- Floor of a robot's upper body. It stands on a flat steel waist plate and closes the torso's shell, which is bonded to its edge.
- Coordinates in mm; y is positive to the rear, and the underside is z = 0.
- Shell, inside, at the plate's height: about ±98 in x, −70 to 103 in y, a full oval.
- Two upright square tubes, 30 × 30 × 2, are welded on at (±45, 20). Their tops are closed by another weld.
- A connector with an M24 thread passes through at (0, 20).
- A steel tongue hangs below it. Its tab, 60 wide and 8 thick, comes up through the plate between y = 70 and 78.
- Load: the tray's 15 kg acts 315 ahead of the tubes and bends them forward with 46 N m.
- Indoors; 300 a year.

The plate turns the tubes' bending into pressure on the waist plate in front and a pull on the tongue behind. All welded neighbours are mild steel, so it is S235 too, laser cut and powder coated.

Thickness comes from the section at the tubes' front faces. If only the 60 mm of plate in line with the two tubes worked, 6 mm would give 360 mm³ and 46,000 / 360 = 128 MPa, against a yield of 235. On the same sum, 4 mm would reach 288 MPa.

The outline follows the inside of the shell at the plate's top face with 0.2 mm for the adhesive, so the plate also holds both halves in shape. The shell widens downward and the cut edge is upright, so at the underside the gap is about 1.3 mm in front and 1.2 mm behind; the adhesive must fill that too.

The openings are a 24.3 mm hole for the connector and a slot of 60.2 × 8.2 mm, which locates the tongue for welding. An 8 mm hole under each tube lets hot air out while its ends are welded.

The part in CadQuery (millimetres):

```python
"""Torso plate."""

import math
import cadquery as cq

SIDES = (1, -1)
WALL = 3
DRAFT = 2
FOOT = 10  # each body runs this far past its parting, for the forming tool
SEAM_Y = 20  # parting of skirt, torso and head
WAIST_Z = 860
TORSO = [
    (825, 103, -82, 114, 2.4, 2.6),
    (860, 101, -73, 107, 2.4, 2.6),
    (895, 102, -68, 102, 2.4, 2.6),
    (940, 114, -80, 100, 2.5, 2.8),
    (985, 131, -112, 101, 2.6, 3),
    (1022, 141, -137, 102, 2.65, 3.4),
    (1055, 146, -145, 103, 2.65, 3.8),  # ridge of the chest
    (1088, 151, -127, 103, 2.5, 4),
    (1125, 153, -92, 101, 2.4, 4),
    (1158, 158, -58, 94, 2.3, 3.6),
    (1177, 160, -38, 82, 2.2, 2.8),
    (1186, 128, -33, 76, 2.2, 2.3),  # slope of the shoulders
    (1193, 84, -31, 72, 2.1, 2.1),
    (1198, 56, -30, 70, 2, 2),
    (1207, 50, -30, 70, 2, 2),  # neck
    (1222, 50, -30, 70, 2, 2),
    (1250, 50, -30, 70, 2, 2),
]
BOND = 0.2
POST = 20
POSTS = [(s * 35, SEAM_Y + j * 32) for s in SIDES for j in SIDES]
TORSO_PLATE_T = 6
LUG = (76, 28, 8)
LUG_Y = POSTS[0][1] + POST / 2
TONGUE_T = 8
TONGUE_TAB = 60
TONGUE_Y = LUG_Y + LUG[2]
LOOM_D = 24
SPINE_X = 45


def glide(rows, steps):
    """Rows on the smooth curve that the given rows steer, from the first to the last."""
    past = lambda a, b: tuple(2 * u - v for u, v in zip(a, b))
    steer, out = [past(rows[0], rows[1]), *rows, past(rows[-1], rows[-2])], []
    for k in range(len(rows) - 1):
        for t in (i / steps for i in range(steps + (k == len(rows) - 2))):
            weights = ((1 - t) ** 3, 3 * t**3 - 6 * t * t + 4, -3 * t**3 + 3 * t * t + 3 * t + 1, t**3)
            out.append(tuple(sum(w * v for w, v in zip(weights, column)) / 6 for column in zip(*steer[k : k + 4])))
    return out


def arch(half, depth, across, up, count):
    """Even steps over half a section, foot to foot: across it as 1 to -1, and the height. Fullness both ways: 2 an ellipse, 5 nearly square."""
    turns = [k * math.pi / 400 for k in range(401)]
    fine = [(1, -FOOT), *((math.copysign(abs(math.cos(t)) ** (2 / across), math.cos(t)), depth * abs(math.sin(t)) ** (2 / up)) for t in turns), (-1, -FOOT)]
    run = [0]
    for a, b in zip(fine, fine[1:]):
        run.append(run[-1] + math.hypot(half * (b[0] - a[0]), b[1] - a[1]))
    points = [fine[0]]
    for k in range(1, count):
        s = run[-1] * k / count
        i = max(j for j, r in enumerate(run) if r <= s)
        points.append(tuple(u + (v - u) * (s - run[i]) / (run[i + 1] - run[i]) for u, v in zip(fine[i], fine[i + 1])))
    return [*points, fine[-1]]


def way(line, k):
    """The direction of a row of points at its k-th."""
    return sum(((line[i + 1] - line[i]).normalized() for i in (k - 1, k) if 0 <= i < len(line) - 1), cq.Vector()).normalized()


def arches(rows, pull, wall, count):
    """The drafted sections of the room inside a half body by rows (one edge point, the other, depth, fullness both ways), rising along pull."""
    edges, grid = [[r[0] for r in rows], [r[1] for r in rows]], []
    middle = len(rows) // 2
    hand = math.copysign(1, way(edges[0], middle).cross(pull).dot(edges[0][middle] - edges[1][middle]))
    slope = math.tan(math.radians(DRAFT))
    for k, (a, b, *section) in enumerate(rows):
        out_a, out_b = way(edges[0], k).cross(pull) * hand, way(edges[1], k).cross(pull) * -hand
        line = []
        for c, h in arch((a - b).Length / 2, *section, count):
            lean = (out_a * (1 + c) + out_b * (1 - c)) * (h * slope / 2)
            line.append((a + b) * 0.5 + (a - b) * (c / 2) + pull * h - lean)
        grid.append(line)
    columns = list(zip(*grid))
    grid = [[p - way(columns[i], k).cross(way(line, i)).normalized() * (hand * wall) for i, p in enumerate(line)] for k, line in enumerate(grid)]
    for k in (0, -1):
        square = (rows[k][0] - rows[k][1]).cross(pull).normalized()
        level = sum(p.dot(square) for p in grid[k]) / (count + 1)
        grid[k] = [p + square * (level - p.dot(square)) for p in grid[k]]
    return [cq.Edge.makeSpline(line, parameters=list(range(count + 1))) for line in grid]


def half_body(sections):
    return cq.Solid.makeLoft([cq.Wire.assembleEdges([section, cq.Edge.makeLine(section.endPoint(), section.startPoint())]) for section in sections])


def upright(rows, face, wall, count):
    """The front (face -1) or back (face 1) half of a body that is given by height."""
    halves = []
    for z, half, front, back, n_front, n_back in glide(rows, 3):
        section = (SEAM_Y - front, n_front, n_front) if face < 0 else (back - SEAM_Y, n_back, n_back)
        halves.append((cq.Vector(half, SEAM_Y, z), cq.Vector(-half, SEAM_Y, z), *section))
    return half_body(arches(halves, cq.Vector(0, face, 0), wall, count))


def hit(body, skin, start, toward):
    """Where a line from start inside a body meets its skin, and the normal there."""
    inside = cq.Edge.makeLine(start, start + toward * 400).intersect(body)
    point = max((v.Center() for v in inside.Vertices()), key=lambda p: (p - start).Length)
    return point, skin.normalAt(point)


def inner_wall(rows, z):
    """Points all round the inside of a shell at height z, with their normals."""
    bodies = {face: upright(rows, face, WALL, 30) for face in SIDES}
    skins = {face: max(body.Faces(), key=lambda f: f.Area()) for face, body in bodies.items()}
    found = []
    for k in range(64):
        turn = math.radians(k * 360 / 64)
        face = 1 if 0 < k < 32 else -1
        found.append(hit(bodies[face], skins[face], cq.Vector(0, SEAM_Y, z), cq.Vector(math.cos(turn), math.sin(turn), 0)))
    return found


def plan(rows, z, inset):
    """The outline inside a shell at height z, less inset, in thirty-two arcs."""
    points = [point - cq.Vector(normal.x, normal.y, 0).normalized() * inset for point, normal in inner_wall(rows, z)]
    points = [(round(p.x, 1), round(p.y, 1)) for p in points]
    outline = cq.Workplane("XY").moveTo(*points[0])
    for k in range(0, 64, 2):
        outline = outline.threePointArc(points[k + 1], points[(k + 2) % 64])
    return outline.close()


plate = (
    plan(TORSO, WAIST_Z + TORSO_PLATE_T, BOND)
    .pushPoints([(0, SEAM_Y)])
    .circle((LOOM_D + 0.3) / 2)
    .pushPoints([(s * SPINE_X, SEAM_Y) for s in SIDES])
    .circle(8 / 2)
    .pushPoints([(0, TONGUE_Y + TONGUE_T / 2)])
    .rect(TONGUE_TAB + 0.2, TONGUE_T + 0.2)
    .extrude(TORSO_PLATE_T)
)

result = plate
```
